On a robot's elbow, four lines of 27, 27, 22 and 6 mm slide over a plastic bed and must not jump off sideways or upward when the arm swings. The guide that keeps them there stands on a 5 mm steel shelf with two 9 mm holes, 100 mm apart. The bed on top of the shelf is 6 mm thick and has a 16 mm opening round each hole. Loose cable ties travel with the lines and have to pass. Fast moves push sideways with up to 180 N. The place is dusty and gets wiped down; 200 guides a year are wanted.

Anything that the lines touch here should be round and smooth, so the guide is a bow of 8 mm stainless rod, threaded M8 at both ends and bent twice.

With legs 100 mm apart the opening is 92 mm wide, against 82 for all four lines side by side. It is 38 mm high over the bed, 11 more than the thickest line, which lets the ties through. The corners are bent to 16 mm on the rod's middle.

Each leg is clamped to the shelf between a thin nut, sunk in the bed's opening, and a full nut below, for which it reaches 15 mm under the shelf's top. If each leg took half the side load as a free post, 90 N × 44 mm on the thread's core would give about 150 MPa, which annealed 304 bears. The top bar ties the legs together and lowers that.

CAD program (build123d, mm):

```python
"""Hose guide. A bow of smooth rod, threaded at both ends; two nuts clamp each leg to the shelf."""

from build123d import *

X, Y, Z = Vector(1, 0, 0), Vector(0, 1, 0), Vector(0, 0, 1)


def facing(at, normal, x=None):
    """A face through a point. Its own x is the piece's x, or the piece's y where it looks along x."""
    return Plane(origin=at, z_dir=normal, x_dir=x or (Y if abs(normal.X) > 0.9 else X))


CHUTE_T = 6
GUIDE_D = 8
GUIDE_SPAN = 100
GUIDE_ROOM = 38
GUIDE_BEND = 16
GUIDE_LEG = 15
GUIDE_H = CHUTE_T + GUIDE_ROOM + GUIDE_D / 2

half = GUIDE_SPAN / 2
with BuildPart() as guide:
    with BuildLine(Plane.YZ):
        FilletPolyline((-half, -GUIDE_LEG), (-half, GUIDE_H), (half, GUIDE_H), (half, -GUIDE_LEG), radius=GUIDE_BEND)
    with BuildSketch(facing((0, -half, -GUIDE_LEG), Z)):
        Circle(GUIDE_D / 2)
    sweep()

result = guide.part
```
